Four thin heating coils cross the air stream above a fan. They swing and sag unless held between their ends, and a broken one must not drop. Two of these parts hold them in each heater; yearly need 8,000.

All sizes are in the part's own plane, from the middle of the underside of a 1.5 mm earthed shelf.

- The shelf has an opening 78 wide, and slots 4.3 x 1.8 centred at x ±43. The fan's frame lies directly below it, out to x ±40.
- Coils: 2.6 across, at x ±8 and ±24, axes 20 up. They are threaded through endwise.
- A hood fitted afterwards has walls at x ±36.5 to ±37.1 with slits 1.8 wide, open downwards and reaching 13.3 up, and a roof 27.5 up.
- Wire at 350 °C and 115 V; keep 3 mm of insulation surface to earthed metal.
- Obstruct the air as little as possible. No separate fasteners.

With no fasteners allowed, the neighbours have to hold the part: the shelf's slots from below and the hood's slits from above. A flat bridge does this. It is pierced and blanked in one stroke from 1.5 mm mica, which bears 350 °C and insulates.

Tenons 4 mm wide drop into the slots and reach 1.5 mm below the shelf. They start at x 41, so they pass the fan's frame with 1 mm to spare. The arms above them reach 13 mm up at the walls, and the slits close 0.3 mm above, so the bridge can neither lift nor tip.

Between the arms the underside rises to 13 mm over a 48 mm width, which leaves the middle of the air stream open below the coils. The upper part is 70 mm wide and stops 1 mm under the roof.

The coil holes are 3 mm, loose enough for threading. They sit 0.2 mm above the coil axes, so each coil rests on the bottom of its hole. Above each hole 4.8 mm of mica remains.

The part in OpenSCAD (millimetres):

```openscad
// Coil support.

$fn = 96;

T = 1.5;
COILS = 4;
COIL_PITCH = 16;
COIL_Z = 20;
COIL_D = 2.6;
MICA_L = 70;
MICA_T = 1.5;
SUPPORT_HOLE = 3;
SUPPORT_TOP = 26.5;
SUPPORT_WAIST = 13;
SUPPORT_ARCH = 48;
SUPPORT_HOLE_Z = COIL_Z + (SUPPORT_HOLE - COIL_D) / 2;  // the coils lie on the bottoms of their holes
TENON_X = 43;
TENON_W = 4;
TENON_L = 3;

module support_outline() {
    inner = TENON_X - TENON_W / 2;
    outer = TENON_X + TENON_W / 2;
    right = [
        [SUPPORT_ARCH / 2, SUPPORT_WAIST],
        [MICA_L / 2, T],
        [inner, T],
        [inner, T - TENON_L],
        [outer, T - TENON_L],
        [outer, SUPPORT_WAIST],
        [MICA_L / 2, SUPPORT_WAIST],
        [MICA_L / 2, SUPPORT_TOP]
    ];
    left = [for (i = [len(right) - 1 : -1 : 0]) [-right[i][0], right[i][1]]];
    polygon(concat(right, left));
}

// A mica bridge over the fan; the coils pass through it, so that they neither swing nor, if broken, drop
module support() {
    linear_extrude(MICA_T)
        difference() {
            support_outline();
            for (i = [0 : COILS - 1])
                translate([(i - (COILS - 1) / 2) * COIL_PITCH, SUPPORT_HOLE_Z])
                    circle(d = SUPPORT_HOLE);
        }
}

support();
```
